Ball bearings stand on edge on a bench while an induction clamp heats them. Design the stand that keeps them from rolling away.

Rings measure 47 to 190 mm outside and up to 43 mm wide; the heaviest weighs 4.9 kg. They may be as hot as 200 °C. The fitter sets them down in gloves, without adjusting anything, and not always in the middle. A light nudge of 10 N at the heaviest ring's centre must not roll it out.

Take the bench directly below the ring's centre as datum. The bench is flat and non-metallic. A 37 kHz field surrounds the ring, so metal nearby would heat up. Nothing fastens the stand down, and it travels in a tool case. Each heater has one: 2,000 a year.

A shallow V takes every diameter without adjustment. Its flanks rise at 15°, so rolling out the 48 N ring takes 48 × tan 15° = 13 N at its centre. The largest ring touches 25 mm either side of the middle, well inside both ends of the V. The seat is 53 mm wide, so a 43 mm ring bears over its whole width even when set down off centre.

Glass-filled PPS bears 200 °C and does not heat in the field. The cradle is injection moulded as a hollow shell with 2 mm walls, open underneath, which keeps it light. Two 1.2 mm ribs cross below the seat at 24 mm from the middle, almost under the largest ring's lines of contact.

The foot is 118 × 70 mm and the top 21 mm high. One end runs out in a long curved toe, 4 mm high at its tip. The outer sides lean 8° and the seat's sides 1°, so it leaves the mould freely.

The model, in CadQuery:

```python
"""Cradle."""

import cadquery as cq
from math import cos, radians, tan

OUTSIDE = 190
BEARING_Z = 107
CRADLE_ENDS, CRADLE_W, CRADLE_H, CRADLE_DRAFT = (-72, 46), 70, 21, 8
CRADLE_WALL, SEAT_SLOPE, SEAT_W = 2, 15, 53


def slant(height, angle):
    return height * tan(radians(angle))


def cradle_body(inset=0):
    toe, back = CRADLE_ENDS[0] + inset, CRADLE_ENDS[1] - inset
    top = CRADLE_H - inset
    drafted = (
        cq.Workplane("XY")
        .moveTo((toe + back) / 2, 0)
        .rect(back - toe, CRADLE_W - 2 * inset)
        .extrude(CRADLE_H + 1, taper=CRADLE_DRAFT)
    )
    body = (
        cq.Workplane("XZ")
        .moveTo(toe, 4 - 0.7 * inset)
        .lineTo(toe, 0)
        .lineTo(back, 0)
        .lineTo(back, top)
        .lineTo(0, top)
        .tangentArcPoint((toe, 4 - 0.7 * inset), relative=False)
        .close()
        .extrude(CRADLE_W, both=True)
        .intersect(drafted)
        .edges("not <Z")
        .fillet(3 - inset)
    )
    apex, half = BEARING_Z - (OUTSIDE / 2 + inset) / cos(radians(SEAT_SLOPE)), SEAT_W / 2 + inset
    sections = []
    for x in (toe, 0, -toe):  # the V bears any ring that fits the clamp over its whole width
        low, high = slant(abs(x), SEAT_SLOPE), 2 * CRADLE_H
        corners = [
            cq.Vector(x, side * (half + slant(z, 1)), apex + z)
            for side, z in ((-1, low), (1, low), (1, high), (-1, high))
        ]
        sections.append(cq.Wire.makePolygon(corners, close=True))
    seat = cq.Solid.makeLoft(sections, True)
    return body.cut(cq.Workplane(obj=seat))


cradle = (
    cq.Workplane("XY")
    .rarray(48, 1, 2, 1)  # ribs under the seat
    .rect(1.2, CRADLE_W)
    .extrude(CRADLE_H, taper=-0.75)
    .intersect(cradle_body(CRADLE_WALL / 2))
    .union(cradle_body().cut(cradle_body(CRADLE_WALL)))
)

result = cradle
```
